- This gear takes the drive from the motor of a small servo and passes it to an 8-tooth steel pinion on the same axis.
- Motor pinion: 7 teeth, module 0.3, 20°, profile shift +0.55, brass, at 5.1 mm centres. The wheel must turn 27/7 times slower, with 0.02 mm of backlash in the pair, half of it from the wheel.
- The steel pinion offers a toothed stub 0.6 mm long: 8 teeth, module 0.3, shift +0.55, turned to 2.7 mm over the tips.
- Room: a round recess of 8.7 mm. From the wheel's underside, the floor is 0.15 mm below and the next gear starts 0.78 mm above.
- Load and speed: 15 mN m at stall, 7,130 rpm unloaded, greased.
- 4,000 a year.

The ratio fixes 27 teeth. At module 0.3 the centre distance is the standard one, so the pinion's +0.55 shift is answered by -0.55 here. The tips come to 8.35 mm, which clears the recess by 0.17 mm all round.

Stall loads the teeth with only 0.015 N m / 3.8 mm = 4 N. Brass carries that at a 0.6 mm face, though its flanks will bed in slightly. It needs no hardening, which could warp so thin a disc, and it cuts cleanly on lathe and hob.

The bore is broached to the form of the stub's eight teeth, so torque passes through teeth and not through a bond alone. It is 0.004 mm wider than the stub's tips, which centre it. A gap of 0.02 mm at flanks and roots holds retaining compound. The wheel has no hub, since the next gear leaves only 0.18 mm above it.

The model, in FreeCAD:

```python
"""First wheel."""

import FreeCAD as App
import Part
from FreeCAD import Vector
from math import acos, cos, degrees, pi, radians, sin, tan

MODULE, PRESSURE_ANGLE = 0.3, 20  # 0.3 is the finest hob
PINION_TEETH, WHEEL_TEETH = (7, 8, 9, 9, 11), (27, 29, 27, 27, 28)
CENTRES = (5.1, 5.5, 5.5, 5.5, 6)
SHIFTS = (0.55, 0.55, 0.8, 0.8, 0.85)  # of the pinions; each wheel's makes up the centre distance
WHEEL_D = (8.35, 8.8, 8.45, 8.45, 8.8)
FACES = (0.6, 0.6, 0.9, 2, 3.25)  # of the five wheels in the train, this one first
BACKLASH = (0.02, 0.02, 0.015, 0.012, 0.012)  # of each pair, as cut; the train is run in
PINION_THINNING = (0.01, 0.01, 0.005, 0.002, 0.002)  # the pinion's share of it, which leaves its tips a land; the wheel gives the rest
STUB_D = (2.7, 3.1, 3.1, 3.8)
STUB_PLAY, BOND_GAP = 0.004, 0.02  # it slips on, centred by their tips; retaining compound fills the gap at flanks and roots


def polar(radius, angle):
    return Vector(radius * cos(radians(angle)), radius * sin(radians(angle)), 0)


def involute(angle):
    return tan(angle) - angle


def tooth_outline(teeth, shift, backlash, tip_d, turn=0, root_gap=0):
    """Involute spur teeth, the first one centred on the angle turn."""
    pressure = radians(PRESSURE_ANGLE)
    pitch_r, tip_r = MODULE * teeth / 2, tip_d / 2
    base_r, root_r = pitch_r * cos(pressure), pitch_r + MODULE * (shift - 1.25) + root_gap
    thickness = MODULE * (pi / 2 + 2 * shift * tan(pressure)) - backlash
    foot_r = max(root_r, base_r)
    flank = [foot_r + (tip_r - foot_r) * (k / 5) ** 1.5 for k in range(6)]

    def half(r):
        return degrees(thickness / 2 / pitch_r + involute(pressure) - involute(acos(base_r / max(r, base_r))))

    edges = []
    for k in range(teeth):
        here, ahead = turn + 360 * k / teeth, turn + 360 * (k + 1) / teeth
        sides = []
        for side in (-1, 1):
            curve = Part.BSplineCurve()
            curve.interpolate([polar(r, here + side * half(r)) for r in flank])
            side_edges = [curve.toShape()]
            if foot_r > root_r:
                foot = [polar(r, here + side * half(r)) for r in (root_r, foot_r)]
                side_edges = [Part.LineSegment(*foot).toShape()] + side_edges
            sides.append(side_edges)
        tip = Part.Arc(*[polar(tip_r, here + side * half(tip_r)) for side in (-1, 0, 1)])
        root = Part.Arc(*[polar(root_r, a) for a in (here + half(root_r), (here + ahead) / 2, ahead - half(root_r))])
        edges += sides[0] + [tip.toShape()] + sides[1][::-1] + [root.toShape()]
    return Part.Face(Part.Wire(edges))


def pinion_teeth(stage):
    return PINION_TEETH[stage], SHIFTS[stage], PINION_THINNING[stage]


def wheel_teeth(stage):
    both, pressure = PINION_TEETH[stage] + WHEEL_TEETH[stage], radians(PRESSURE_ANGLE)
    working = acos(MODULE * both / 2 * cos(pressure) / CENTRES[stage])
    shifts = both * (involute(working) - involute(pressure)) / 2 / tan(pressure)
    return WHEEL_TEETH[stage], round(shifts - SHIFTS[stage], 3), round(BACKLASH[stage] - PINION_THINNING[stage], 3)


def stub_outline(k):
    """The k-th wheel's bore: the teeth of its pinion's stub, with room for the bond."""
    teeth, shift, backlash = pinion_teeth(k + 1)
    return tooth_outline(teeth, shift, backlash - 2 * BOND_GAP, STUB_D[k] + STUB_PLAY, root_gap=BOND_GAP)


k = 0

wheel = tooth_outline(*wheel_teeth(k), WHEEL_D[k]).extrude(Vector(0, 0, FACES[k]))
wheel = wheel.cut(stub_outline(k).extrude(Vector(0, 0, FACES[k])))

result = wheel
Part.show(result)
```
